This is the buried housing of a pop-up lawn sprinkler, 500,000 a year, for gritty water at 4.8 bar with surges to 12; the moulder has slides but no unscrewing cores. Heights are from its foot: a 1/2 inch NPT nipple enters from below by up to 13.5 mm, the riser comes down to 14.8 mm, and a ring that may not turn, yet must drop in at any angle, slides between 16.6 and 68.9 mm (20 teeth 2.1 mm wide with points below, Ø31 mm at the roots, Ø34.2 mm over the tips). At the top a screw cap (pitch 3 mm, crests Ø42.7 mm at the lower end, closing in by 1.5° a side, bore Ø44.9 mm) squeezes a 1.8 mm gasket by 0.4 mm under its ceiling at 94 mm, and a Ø38.2 mm seal carrier reaching down to 90.4 mm must be caught when someone treads on the head.

Wet soil and a moderate pressure suit moulded PP. The can's wall is 1.8 mm and the neck's mouth 1.6 mm, where a surge gives 1.2 × 19.3 / 1.6 = 14.5 MPa, about half of yield.

The inlet boss is 13.6 mm high, enough for the nipple and 1.2 mm short of the riser. The groove round it collects silt. With no unscrewing core, the inlet is moulded as a plain taper and threaded on a lathe; the neck's outside thread forms between two slides.

Four ribs run in gaps between the ring's teeth. Draft widens them from 1.2 mm at the top to about 2.4 mm where the ring stops, which still leaves 0.2 mm. Their tops are pointed, so the ring finds a gap by itself.

The neck ends at 92.6 mm, which sets the gasket's squeeze. A ledge at 90.2 mm lies 0.2 mm under the seal carrier and takes the foot. The flange has eight gussets and the foot four lugs.

The model, in FreeCAD:

```python
"""Body. As moulded, the inlet is a plain taper."""

import FreeCAD as App
import Part
from FreeCAD import Vector
from math import atan, ceil, cos, degrees, radians, sin, tan

SLOPE = tan(radians(0.6))  # draft of the long faces
LEAN = 0.1  # draft of the short faces, over their height
PLAY = 0.2  # a side, between mouldings that slide
ROOT = 0.5  # radius of inside corners
FLANK = tan(radians(30))
INLET_D, INLET_PITCH, INLET_DEPTH, INLET_FLAT, INLET_TAPER = 21.22, 25.4 / 14, 1.45, 0.07, 1 / 32  # 1/2-14 NPT female (ASME B1.20.1), at its mouth; taper a side
NECK_R, NECK_TAPER, NECK_PITCH, NECK_TURNS, RIDGE_Z, RIDGE_H, RIDGE_W = 20.9, tan(radians(1.5)), 3, 3, 82, 1, 0.8
NECK_THREAD = dict(turn=360 * NECK_TURNS, lead=NECK_PITCH, taper=NECK_TAPER)
FOOT_R, FOOT_H, COVE_R, COVE_Z, COVE, CAN_R, CAN_TOP_R = 16, 5.3, 16.5, 3.2, 3, 19.2, 20.1
FLANGE_R, FLANGE_Z, FLANGE_T = 24, 76.3, 2
GUSSETS, GUSSET_H, GUSSET_W, GUSSET_TIP_W = 8, 6.5, 2.6, 1.5
LUGS, LUG_W, RIB_EDGE = 4, 3.2, 0.4
WALL, FLOOR, TRAP_R, BOSS_R, BOSS_H = 1.8, 3, 14.4, 13, 13.6  # inlet boss inside a silt trap, as deep as a wrench-tight nipple
NECK_BORE_R, NECK_LEDGE_R = 19.3, 18.45  # the ledge catches the seal's support when the head is trodden on
GUIDES, GUIDE_TURN, GUIDE_R, GUIDE_Z, GUIDE_TOP, GUIDE_W = 4, 45, 16.3, 4.2, 72, 1.2  # ribs that key the ratchet ring
POINT_H, POINT_W = 2, 0.25  # ribs and the ring's teeth are pointed, so that the insides drop in at any angle
FLANGE_TOP = FLANGE_Z + FLANGE_T
INLET_TURNS = ceil(BOSS_H / INLET_PITCH) + 1  # right through the boss
CAP_Z = 79.5
CAP_H = 18.5
CAP_T = 4
CAP_TOP = CAP_Z + CAP_H
CEILING_Z = CAP_TOP - CAP_T
GASKET_T, GASKET_SQUEEZE = 1.8, 0.4  # with the cap hand-tight
SUPPORT_T = 1.8
NECK_TOP = CEILING_Z - GASKET_T + GASKET_SQUEEZE
AXIS = Vector(0, 0, 1)


def outline(*points):
    """A closed face through (radius, height) points; a third number rounds that corner."""
    corners = [Vector(point[0], 0, point[1]) for point in points]
    bends = []
    for k, corner in enumerate(corners):
        if len(points[k]) == 3:
            radius = points[k][2]
            back = (corners[k - 1] - corner).normalize()
            ahead = (corners[(k + 1) % len(corners)] - corner).normalize()
            half = back.getAngle(ahead) / 2
            reach = radius / tan(half)
            middle = corner + (back + ahead).normalize() * (radius / sin(half) - radius)
            bends.append((corner + back * reach, middle, corner + ahead * reach))
        else:
            bends.append((corner,))
    edges = []
    for k, bend in enumerate(bends):
        edges.append(Part.LineSegment(bends[k - 1][-1], bend[0]).toShape())
        if len(bend) == 3:
            edges.append(Part.Arc(*bend).toShape())
    return Part.Face(Part.Wire(edges))


def rib(*levels, edge=0):
    """A radial rib on the +x side, lofted through levels of (height, inner radius, outer radius, width); edge rounds its outer face."""
    wires = []
    for z, inner, outer, width in levels:
        corners = [
            Vector(inner, -width / 2, z), Vector(outer, -width / 2, z),
            Vector(outer, width / 2, z), Vector(inner, width / 2, z),
        ]
        wires.append(Part.makePolygon(corners + corners[:1]))
    part = Part.makeLoft(wires, True, True)
    if edge:
        face = max(part.Faces, key=lambda f: f.CenterOfMass.x)
        edges = sorted(face.Edges, key=lambda e: e.CenterOfMass.z)[:-1]  # all but the top one
        part = part.makeFillet(edge, edges)
    return part


def around(part, count, start=0):
    """Copies of a part, evenly spaced round the axis from the angle start."""
    return [part.rotated(Vector(), AXIS, start + 360 * k / count) for k in range(count)]


def spiral(*points, turn, lead, taper):
    """A section carried round the axis, rising by one lead a turn and narrowing by the slope taper; in half turns."""
    count, angle = ceil(turn / 180), atan(taper)
    turn += 180 * (1 / cos(angle) - 1)  # the last half turn is measured along the slope
    rise = lead * turn / count / 360
    section = [Vector(r - count * rise * taper, 0, z + count * rise) for r, z in points]
    edges = []
    for k in range(count):  # from the narrow end, which is then turned to the top
        half = Part.makeHelix(lead / cos(angle), rise / cos(angle), section[0].x + k * rise * taper, degrees(angle))
        half.rotate(Vector(), AXIS, k * turn / count)
        half.translate(Vector(0, 0, k * rise))
        edges += half.Edges
    path = Part.Wire(edges)
    path.rotate(Vector(), Vector(1, 0, 0), 180)
    path.translate(Vector(0, 0, section[0].z))
    part = path.makePipeShell([Part.makePolygon(section + section[:1])], True, True)
    part.rotate(Vector(), AXIS, turn)
    return part


def thread_form(tip_r, base_r, z, tip_w):
    """The section of a 60 degree thread at height z."""
    tip, base = tip_w / 2, tip_w / 2 + abs(tip_r - base_r) * FLANK
    return (tip_r, z - tip), (tip_r, z + tip), (base_r, z + base), (base_r, z - base)


def neck_r(z):
    """The root of the neck's thread."""
    return NECK_R + (NECK_TOP - z) * NECK_TAPER


ledge, mid_r, taper = CEILING_Z - GASKET_T - SUPPORT_T - PLAY, CAN_TOP_R - WALL / 2, (GUIDE_TOP - GUIDE_Z) * SLOPE
bore_r, groove_r = INLET_D / 2 - INLET_DEPTH, INLET_D / 2 + INLET_PITCH * INLET_TAPER

profile = outline(
    (bore_r, 0), (FOOT_R, 0, ROOT), (COVE_R, COVE_Z, COVE), (CAN_R, FOOT_H, ROOT), (CAN_TOP_R, FLANGE_Z), (FLANGE_R, FLANGE_Z),
    (FLANGE_R, FLANGE_TOP), (neck_r(FLANGE_TOP), FLANGE_TOP, ROOT), (NECK_R, NECK_TOP), (NECK_BORE_R, NECK_TOP), (NECK_BORE_R - LEAN / 2, ledge),
    (NECK_LEDGE_R, ledge), (CAN_TOP_R - WALL, FLANGE_Z), (CAN_R - WALL, FOOT_H + 1), (TRAP_R, FLOOR, ROOT),
    (BOSS_R + 2 * LEAN, FLOOR, ROOT), (BOSS_R, BOSS_H, ROOT), (bore_r - BOSS_H * INLET_TAPER, BOSS_H))
body = profile.revolve(Vector(), AXIS, 360)
body.rotate(Vector(), AXIS, 22.5)  # keeps the seam clear of the ribs and the thread ends

inlet_thread = spiral(*thread_form(groove_r, bore_r, -INLET_PITCH, INLET_FLAT), turn=360 * INLET_TURNS, lead=INLET_PITCH, taper=INLET_TAPER)
body = body.cut(inlet_thread)

body = body.fuse(spiral(*thread_form(neck_r(RIDGE_Z) + RIDGE_H, neck_r(RIDGE_Z) - PLAY, RIDGE_Z, RIDGE_W), **NECK_THREAD))

gusset = rib((FLANGE_Z - GUSSET_H, mid_r, CAN_TOP_R + LEAN, GUSSET_TIP_W), (FLANGE_Z, mid_r, FLANGE_R - 0.3, GUSSET_W))
body = body.fuse(around(gusset, GUSSETS))

lug = rib((0, FOOT_R - 1, CAN_R - 0.25, LUG_W - 0.3), (FOOT_H, CAN_R - 0.9 * WALL, CAN_R - LEAN, LUG_W), edge=RIB_EDGE)
body = body.fuse(around(lug, LUGS))

guide = rib((GUIDE_Z, GUIDE_R - taper, CAN_R - WALL + LEAN, GUIDE_W + 2 * taper), (GUIDE_TOP, GUIDE_R, mid_r, GUIDE_W),
            (GUIDE_TOP + POINT_H, GUIDE_R + ROOT, mid_r, POINT_W))
body = body.fuse(around(guide, GUIDES, GUIDE_TURN))

result = body.removeSplitter()
Part.show(result)
```
